The front end of a toy submarine's motor pod needs a closure that also keeps the motor in place. Distances are along the pod's axis from the housing's front face.

- Housing: 28 mm across with a 1.3 mm edge radius; its opening is 22 mm across and 1.5 mm deep, wider behind.
- Motor: rear face 11.5 mm inside, with a bearing boss 10 mm across that stands 2 mm forward. It mustn't move forward.
- Two solder tabs stand 3 mm forward of that face, 7.4 mm from the axis; a capacitor beside them comes within 6.8 mm of it.
- The joint stays watertight for life at 0.9 m.
- A child may pull on it with 70 N. No sharp point.
- 200,000 a year, one shape for both pods.

Everything here is round about one axis, so the cap is a simple ABS moulding drawn along it, and ABS cements to a housing of the same plastic.

A spigot 21.9 mm across enters the opening for 2.8 mm and gives the cement a close joint. Over the opening's 1.5 mm it offers about 103 mm², so a 70 N pull is 0.7 MPa even without the end face.

From the middle a tube runs back 11.5 mm past the front face and ends on the motor's rear. It holds the motor lengthwise, and its 10.2 mm bore takes the bearing boss. Outside it is 12.6 mm across there, which clears the capacitor and the tabs. The bore runs on deep into the nose, so the tip isn't a solid lump that would sink as it cools.

Outside, a cone runs from 25.2 mm across to a rounded tip 11 mm ahead of the housing.

The model, in CadQuery:

```python
"""Nose cap. X runs aft along the pod's axis, and the housing's front face lies at X = -19.5."""

import cadquery as cq

PLAY = 0.1
HOUSING_FRONT = -19.5
HOUSING_LIP_R = 11
NOSE_X, NOSE_TIP_R, NOSE_BASE_R = -30.5, 5.5, 12.6
MOTOR_L = 25
MOTOR_REAR_BOSS_D, MOTOR_REAR_BOSS_H = 10, 2
MOTOR_X = 17


def outline(points):
    """A sketch through corners (u, v), or (u, v, radius) where they are round."""
    corners = [(p[0], p[1]) for p in points]
    sketch = cq.Sketch().polygon(corners + corners[:1])
    for u, v, radius in (p for p in points if len(p) > 2):
        sketch = sketch.reset().vertices(cq.selectors.NearestToPointSelector((u, v, 0))).fillet(radius)
    return sketch.reset()


MOTOR_REAR = MOTOR_X - MOTOR_L

centre, base = NOSE_X + NOSE_TIP_R, HOUSING_FRONT
boss = MOTOR_REAR_BOSS_D / 2 + PLAY
profile = outline([(NOSE_X, 0), (NOSE_X + 0.4, NOSE_TIP_R - 0.8, 3.6), (centre - 0.8, NOSE_TIP_R + 0.2), (base - 1, NOSE_BASE_R), (base, NOSE_BASE_R), (base, HOUSING_LIP_R - 0.04),
                   (base + 2.4, HOUSING_LIP_R - 0.06), (base + 2.8, HOUSING_LIP_R - 0.4), (base + 2.8, HOUSING_LIP_R - 1.4), (base - 1.2, HOUSING_LIP_R - 1.5), (base - 2.9, boss + 2.4),
                   (base - 2.9, boss + 1.4), (MOTOR_REAR, boss + 1.2), (MOTOR_REAR, boss + 0.3), (MOTOR_REAR - 0.3, boss),  # socket of the motor's rear bearing
                   (MOTOR_REAR - MOTOR_REAR_BOSS_H - 0.4, boss - 0.03), (base - 2, boss - 0.3), (NOSE_X + 2, 3.2, 1.5), (NOSE_X + 1.7, 0)])

result = cq.Workplane("XY").placeSketch(profile).revolve(360, (0, 0, 0), (1, 0, 0))
```
